The white plastic body of our robot needs fixing along its lower edge, at four places per robot, or 1,200 a year. Design the piece that ties it to the steel base plate.

Use the line where the body's inner face would meet the plate's top as the datum. From there the face leans inward by 2.7 degrees; lengthwise it is almost flat. An M5 x 10 screw comes in from outside, 17 above the plate, through 3 mm of plastic with an 8 mm hole. The plate has two M5 threads, 23 inboard and 16 apart. Along the body there is free room of about 70. The body comes off for service, and nobody can reach behind it to hold a nut. Reckon with 100 N of push from a person leaning on it.

An angle of 3 mm sheet, 30 wide, does this with one bend. The upright is bent 2.7 degrees past square, so it lies flat on the leaning plastic and the screw doesn't pull the body out of shape.

A push of 100 N at the screw's height gives 1.7 N m at the bend, or 38 MPa in a 30 x 3 section. The upright is 27 high, 10 above the screw's centre, which leaves enough sheet round a self-clinching M5 nut in its 6.4 mm hole. The nut stays put when the screw comes out, so no hand is needed behind.

The foot is 33 long with two 5.5 mm holes. Their centres lie 20 from the upright's inner face, so a key reaches both screws from above, past the nut.

The laser cuts the blanks, and the edges are tumbled before zinc plating.

CAD program (build123d, mm):

```python
"""Side bracket."""

import math
from build123d import *

SIDES = (1, -1)
HALF_TURN = Rot(0, 0, 180)
CLEAR = {3: 3.4, 4: 4.5, 5: 5.5, 6: 6.6, 8: 9, 10: 11}
CLINCH = {4: (5.4, 7.9), 5: (6.4, 8.7)}  # self-clinching nuts, by thread: hole in the sheet, body
WALL = 3
CROWN = 4000
HEM_Z = 24
CREASE_Z = 196
SKIRT = [(HEM_Z, 407, 334, 118), (CREASE_Z, 399, 326, 110)]
LEAN = math.degrees(math.atan2(SKIRT[0][1] - SKIRT[1][1], CREASE_Z - HEM_Z))
SIDE_SCREW_X, SIDE_SCREW_Z = 104, 40
SONAR_ANGLE, SONAR_Z, SONAR_SCREWS = 22.5, 89, 30
LIP_ANGLE, LIP_Z = 4.5, 134
BASE_Z, PLATE = 15, 8
FLOOR = BASE_Z + PLATE
THICK = 3
SIDE_BRACKET, END_BRACKET, BRACKET_FOOT, BRACKET_SCREWS = (30, THICK), (36, 4), 33, [(-23, 8), (-23, -8)]  # width, thickness


def polar(radius, angle):
    return radius * math.cos(math.radians(angle)), radius * math.sin(math.radians(angle))


def bores(groups, depth=None):
    """Holes along z: pairs of places and a diameter."""
    tools = [Pos(p) * Cylinder(d / 2, 2 * (depth or 500), mode=Mode.PRIVATE) for places, d in groups for p in places]
    return Compound(tools)


def bent(path, thickness):
    """The section of a bent strip: its underside runs through the path, and each bend has a radius of one thickness."""
    points = [Vector(p) for p in path]
    ways = [(b - a).normalized() for a, b in zip(points, points[1:])]
    normals = [Vector(-w.Y, w.X) for w in ways]
    mitres = [normals[0], *((a + b) / (1 + a.dot(b)) for a, b in zip(normals, normals[1:])), normals[-1]]
    upper = [p + m * thickness for p, m in zip(points, mitres)]
    with BuildSketch() as strip:
        Polygon(*points, *upper[::-1], align=None)
        for k in range(1, len(points) - 1):
            up = ways[k - 1].cross(ways[k]).Z > 0
            for corner, outer in ((points[k], up), (upper[k], not up)):
                fillet(strip.vertices().sort_by_distance(corner)[0], thickness * (2 if outer else 1))
    return strip.sketch


def corner_centre(radius, half, corner):
    y = ((CROWN - corner) ** 2 - (radius - corner) ** 2 - (CROWN - half) ** 2) / (2 * (CROWN - half))
    return Vector(math.sqrt((radius - corner) ** 2 - y * y), y)


def skirt_row(z, inset=0):
    less = (z - HEM_Z) * math.tan(math.radians(LEAN)) + inset
    return (z, *(size - less for size in SKIRT[0][1:]))


def on_skirt(where, z, value):
    """A plane on the skirt, its z outward and its y up: on an "end" by bearing, on a front "corner" by the normal's bearing, on the left "side" by x."""
    _, radius, half, corner = skirt_row(z)
    if where == "side":
        value = math.degrees(math.acos(value / CROWN))
    centre, reach = {"end": (Vector(), radius), "corner": (corner_centre(radius, half, corner), corner), "side": (Vector(0, half - CROWN), CROWN)}[where]
    return Pos(centre.X, -centre.Y if value < 0 else centre.Y, z) * Rot(0, 0, value) * Pos(reach, 0, 0) * Rot(0, -LEAN, 0) * Plane.YZ.location


SIDE_SCREWS = [turn * on_skirt("side", SIDE_SCREW_Z, s * SIDE_SCREW_X) for turn in (Location(), HALF_TURN) for s in SIDES]
SONARS = [on_skirt("end", SONAR_Z, s * SONAR_ANGLE) for s in SIDES]
END_SCREWS = [p * Pos(0, s * SONAR_SCREWS / 2) for p in SONARS for s in SIDES] + [on_skirt("end", LIP_Z, s * LIP_ANGLE) for s in SIDES]


def foot_of(place, reach, width):
    """Where a bracket so wide stands, for a plane on the skirt with that radius of curvature."""
    normal = Plane(place).z_dir
    level = Vector(normal.X, normal.Y).normalized()
    inside = place.position - normal * (WALL + width ** 2 / (8 * reach) + 0.02)
    foot = inside + level * ((inside.Z - FLOOR) * math.tan(math.radians(LEAN)))
    return Pos(foot.X, foot.Y, FLOOR) * Rot(0, 0, math.degrees(math.atan2(level.Y, level.X)))


ENDS = (Location(), HALF_TURN)
SIDE_BRACKETS = [foot_of(p, CROWN, SIDE_BRACKET[0]) for p in SIDE_SCREWS]
END_BRACKETS = [end * foot_of(p, SKIRT[0][1], END_BRACKET[0]) for end in ENDS for p in SONARS]


def bracket_holes(tall):
    """Planes of the holes in the upright, with their sizes. This bracket has one, for its clinch nut; those under "tall" belong to a taller bracket."""
    foot = (END_BRACKETS if tall else SIDE_BRACKETS)[0].inverse()
    return [(foot * p, d) for p, d in ([(END_SCREWS[0], CLINCH[5][0]), (END_SCREWS[1], CLINCH[5][0]), (SONARS[0], 12)] if tall else [(SIDE_SCREWS[0], CLINCH[5][0])])]


tall = False

height = (SONAR_Z + SONAR_SCREWS / 2 if tall else SIDE_SCREW_Z) + 10 - FLOOR
width, thickness = END_BRACKET if tall else SIDE_BRACKET
with BuildPart() as bracket:
    extrude(Plane.XZ * bent([(-BRACKET_FOOT, 0), (0, 0), polar(height, 90 + LEAN)], thickness), width / 2, both=True)
    add(bores([(BRACKET_SCREWS, CLEAR[5])]), mode=Mode.SUBTRACT)
    for place, size in bracket_holes(tall):
        with Locations(place):
            Hole(size / 2, 10)

result = bracket.part
```
